Four small propellers need a shield against walls and people. The aircraft weighs up to 0.28 kg and bumps at walking pace. Positions are in mm from its centre, nose to -y; depths are below the main plate's underside.

- Propellers: 50.3 mm across, at (±33.6, ±33.6), hubs at depth 14.1 to 18.6. They draw air from above and come out downward.
- Five metal columns at (±25.5, 0), (0, ±25.5) and (0, 47.7) end at depth 12 in feet 5.4 mm across and 1 mm thick. M2 screws from below pull with about 200 N.
- At the first four, belly posts press from below at depth 19.5.
- A camera hood stands at depth 11, with M2 bolts at (±9.5, -57.4).
- A 32.5 × 30.5 mm unit, turned 45°, fills the centre below depth 14.5.
- A receiver holder 6 mm wide hangs between the rear ducts at x = 0, from y = 30 to 43.5 and down to depth 27. An aerial fork stands at depth 11 round the tail column. Its two lugs, at x = ±3.5 to ±5.1 with their front faces at y = 50.55, reach 1.4 mm down behind the guard's tail edge, to keep it from turning.
- The floor is at depth 32.5. The guard should catch the aircraft when it tips, but not carry it.
- Width at most 140 mm. 1,500 a year.

Repeated knocks call for a tough plastic, and the volume carries a mould, so this is one polycarbonate moulding with four ducts joined by webs. It needs no joints between rings.

Each duct is 8.5 mm high and covers the whole hub height. The bore is 52 mm at the lower edge and opens with 1° of draft, which leaves about 0.9 mm round the blades for moulding warp. Above, it flares to a 60.2 mm lip that leads the air in and stiffens the edge. Duct walls and webs are 1.3 mm, close to the 1.5 mm flanges, so that the part fills and cools evenly. Overall width is 127.4 mm.

The column feet sink into 1 mm recesses with 0.15 mm of play, which locate them. At the tail, a recess 6 mm across takes a washer under the screw. The front lips have a notch 22 mm wide between them. One foot on each duct reaches 6.5 mm down and ends 6.5 mm above the floor.

The part in CadQuery (millimetres):

```python
"""Guard. z = 0 is the lower edge of the ducts, at depth 19.5; z points up."""

import math
import cadquery as cq

M2_CLEAR = 2.2
WASHER_D = 5.0
MOTOR_XY = 33.6
COLUMN_R, TAIL_Y = 25.5, 47.7
COLUMN_SEAT = 1.0
COLUMN_FOOT_D = 5.4
SEAT_PLAY = 0.15
COLUMNS = [(COLUMN_R, 0), (-COLUMN_R, 0), (0, -COLUMN_R), (0, COLUMN_R), (0, TAIL_Y)]
DUCT_H = 8.5
BORE_R, LIP_R, GUARD_WALL, LIP_T = 26.0, 30.1, 1.3, 1.2
THROAT_H, LIP_LAND, WEB_T, FLANGE_T, GUARD_DRAFT = 4.0, 0.7, 1.3, 1.5, 1.0
FLANGE_Z = DUCT_H - LIP_T
FOOT_H, FOOT_TIP_W, FOOT_ROOT_W, FOOT_TIP_T = 6.5, 7.5, 10.5, 1.15
SIDE_WEB_X, SIDE_WEB_R, SIDE_FLANGE_X, SIDE_FLANGE_R = 49.8, 40.0, 50.9, 26.0
BRIDGE_IN, BRIDGE_OUT, BOSS_D = 22.8, 28.2, 4.5
SEAT_RIM_D, SEAT_FLOOR, TAIL_SPOT = 7.7, 1.3, 0.5
NOSE_WEB_Y, NOSE_FLANGE = -58.0, (-60.5, -54.3)
TAIL_WEB_Y, TAIL_FLANGE = 49.4, (45.0, 50.4)
END_WEB_Z = 2.3
HOOD_BOLT_X, HOOD_BOLT_Y = 9.5, -57.4
HOOD_BOLTS = [(-HOOD_BOLT_X, HOOD_BOLT_Y), (HOOD_BOLT_X, HOOD_BOLT_Y)]
NOTCH_W, NOTCH_Y, NOTCH_Z = 22.0, (-54.3, -42.5), 6.0


def slope(degrees):
    return math.tan(math.radians(degrees))


def turned(points):
    """A solid of revolution about z through points (radius, z)."""
    return cq.Workplane("XZ").polyline(points).close().revolve(360, (0, 0, 0), (0, 1, 0))


def flared(length, width, height, draft):
    """A block on z = 0 that widens upwards by draft degrees on each side, with sharp corners."""
    grow = 2 * height * slope(draft)
    return (
        cq.Workplane("XY")
        .rect(length, width)
        .workplane(offset=height)
        .rect(length + grow, width + grow)
        .loft(ruled=True)
    )


def duct_inside(depth):
    """The air's side of a duct as (radius, z): lower edge, throat, flare, lip. depth moves it into the wall."""
    throat = BORE_R + THROAT_H * slope(GUARD_DRAFT)
    return [
        (BORE_R + depth, 0),
        (throat + depth, THROAT_H),
        (throat + 0.9 + depth, 6.7 - depth / 2),
        (LIP_R - LIP_LAND + depth, DUCT_H),
    ]


def duct_core():
    """All that lies inside a duct, and the inner 0.4 mm of its wall."""
    edge, throat, flare, lip = duct_inside(0.4)
    return (
        cq.Workplane("XZ")
        .moveTo(0, 0)
        .lineTo(*edge)
        .lineTo(*throat)
        .threePointArc(flare, lip)
        .lineTo(lip[0], DUCT_H + 1)
        .lineTo(0, DUCT_H + 1)
        .close()
        .revolve(360, (0, 0, 0), (0, 1, 0))
    )


def duct():
    """One ring with its foot on +x."""
    edge, throat, flare, lip = duct_inside(0)
    outer, waist = (edge[0] + GUARD_WALL, 0), (throat[0] + GUARD_WALL, THROAT_H)
    taper = (GUARD_WALL - FOOT_TIP_T) / 2 + 0.02
    half = [(FOOT_TIP_W / 2, -FOOT_H), (FOOT_ROOT_W / 2, -0.2), (FOOT_ROOT_W, 0.3), (FOOT_ROOT_W, 1)]
    outline = (
        cq.Workplane("YZ")
        .polyline(half + [(-y, z) for y, z in half[::-1]])
        .close()
        .extrude(LIP_R)
    )
    outline = outline.edges("|X").filter(lambda e: abs(e.Center().z + 0.2) < 0.01).fillet(3)
    outline = outline.edges("|X").edges("<Z").fillet(1.6)
    foot = turned(
        [edge, (edge[0] + taper, -FOOT_H), (outer[0] - taper, -FOOT_H), outer]
    ).intersect(outline)
    ring = (
        cq.Workplane("XZ")
        .moveTo(*waist)
        .lineTo(*outer)
        .lineTo(*edge)
        .lineTo(*throat)
        .threePointArc(flare, lip)
        .lineTo(LIP_R - 0.05, DUCT_H)
        .lineTo(LIP_R, FLANGE_Z)
        .threePointArc((waist[0] + 0.8, 6.15), waist)
        .close()
        .revolve(360, (0, 0, 0), (0, 1, 0))
    )
    return ring.union(foot)


def hood_notch(above=1.0):
    """Room for the hood and the camera in the lips of the front ducts."""
    return flared(
        NOTCH_W, NOTCH_Y[1] - NOTCH_Y[0] - 0.6, DUCT_H - NOTCH_Z + above, 5
    ).translate((0, sum(NOTCH_Y) / 2, NOTCH_Z))


def guard_webs():
    """Flanges, walls and bosses that join the four ducts."""
    draft = slope(GUARD_DRAFT)
    webs = (
        cq.Workplane("XY", origin=(0, 0, DUCT_H - FLANGE_T))
        .polarArray((BRIDGE_IN + BRIDGE_OUT) / 2, 0, 360, 4)
        .rect(BRIDGE_OUT - BRIDGE_IN, 20)
        .pushPoints([(0, sum(NOSE_FLANGE) / 2)])
        .rect(52, NOSE_FLANGE[1] - NOSE_FLANGE[0])
        .pushPoints([(0, sum(TAIL_FLANGE) / 2)])
        .rect(26, TAIL_FLANGE[1] - TAIL_FLANGE[0])
        .pushPoints([(-SIDE_WEB_X - 2, 0), (SIDE_WEB_X + 2, 0)])
        .rect(4 + 2 * (GUARD_WALL + 0.2), 28)
        .extrude(FLANGE_T)
    )
    side_x = SIDE_FLANGE_X + SIDE_FLANGE_R
    webs = webs.cut(
        cq.Workplane("XY")
        .pushPoints([(-side_x, 0), (side_x, 0)])
        .circle(SIDE_FLANGE_R)
        .extrude(DUCT_H + 1)
    )
    # concave walls between the front and rear ducts
    lean = FLANGE_Z * draft / 2 + 0.01
    side = (
        turned([
            (SIDE_WEB_R, 0),
            (SIDE_WEB_R + WEB_T, 0),
            (SIDE_WEB_R + WEB_T + lean, FLANGE_Z),
            (SIDE_WEB_R - lean, FLANGE_Z),
        ])
        .translate((SIDE_WEB_X + SIDE_WEB_R, 0, 0))
        .intersect(cq.Workplane("XY").box(20, 36, 2 * DUCT_H).translate((SIDE_WEB_X, 0, 0)))
    )
    webs = webs.union(side).union(side.rotate((0, 0, 0), (0, 0, 1), 180))
    # straight walls: four bridges, nose and tail
    walls = [(COLUMN_R + 0.9, 90 * k, 22, 0) for k in range(4)] + [
        (-NOSE_WEB_Y, -90, 54, END_WEB_Z),
        (TAIL_WEB_Y, 90, 30, END_WEB_Z),
    ]
    for reach, angle, length, bottom in walls:
        wall = flared(WEB_T, length, FLANGE_Z - bottom, 0.6)
        webs = webs.union(wall.translate((reach, 0, bottom)).rotate((0, 0, 0), (0, 0, 1), angle))
    for x in (-43 / 2, 43 / 2):
        pad = flared(4.4, 3, FLANGE_Z - END_WEB_Z, GUARD_DRAFT)
        webs = webs.union(pad.translate((x, NOSE_WEB_Y + 1.4, END_WEB_Z)))
    bosses = (
        [(p, COLUMN_FOOT_D, 0) for p in COLUMNS[:4]]
        + [(COLUMNS[4], COLUMN_FOOT_D, END_WEB_Z)]
        + [(p, BOSS_D, END_WEB_Z) for p in HOOD_BOLTS]
        + [((0, NOSE_WEB_Y), 2.6, END_WEB_Z)]
    )
    for place, d, bottom in bosses:
        height = FLANGE_Z - bottom
        webs = webs.union(
            cq.Workplane(obj=cq.Solid.makeCone(d / 2, d / 2 + height * draft, height, cq.Vector(*place, bottom)))
        )
    webs = webs.union(
        cq.Workplane("XY", origin=(0, 0, DUCT_H))
        .pushPoints(COLUMNS)
        .circle(SEAT_RIM_D / 2)
        .extrude(-(COLUMN_SEAT + SEAT_FLOOR))
    )
    core = duct_core()
    for x in (-MOTOR_XY, MOTOR_XY):
        for y in (-MOTOR_XY, MOTOR_XY):
            webs = webs.cut(core.translate((x, y, 0)))
    return webs


guard = guard_webs()
corner_duct = duct().translate((MOTOR_XY * math.sqrt(2), 0, 0))
for k in range(4):
    guard = guard.union(corner_duct.rotate((0, 0, 0), (0, 0, 1), 45 + 90 * k))
guard = guard.cut(hood_notch())
for x, y in COLUMNS + HOOD_BOLTS:
    bolt = cq.Solid.makeCone(M2_CLEAR / 2 + DUCT_H * slope(0.6), M2_CLEAR / 2, DUCT_H, cq.Vector(x, y, 0))
    guard = guard.cut(cq.Workplane(obj=bolt))
for x, y in COLUMNS:
    seat_r = COLUMN_FOOT_D / 2 + SEAT_PLAY
    seat = cq.Solid.makeCone(seat_r, seat_r + 0.1, COLUMN_SEAT, cq.Vector(x, y, DUCT_H - COLUMN_SEAT))
    guard = guard.cut(cq.Workplane(obj=seat))
guard = guard.cut(
    cq.Workplane("XY", origin=(*COLUMNS[4], END_WEB_Z)).circle(WASHER_D / 2 + 0.5).extrude(TAIL_SPOT)
)

result = guard
```
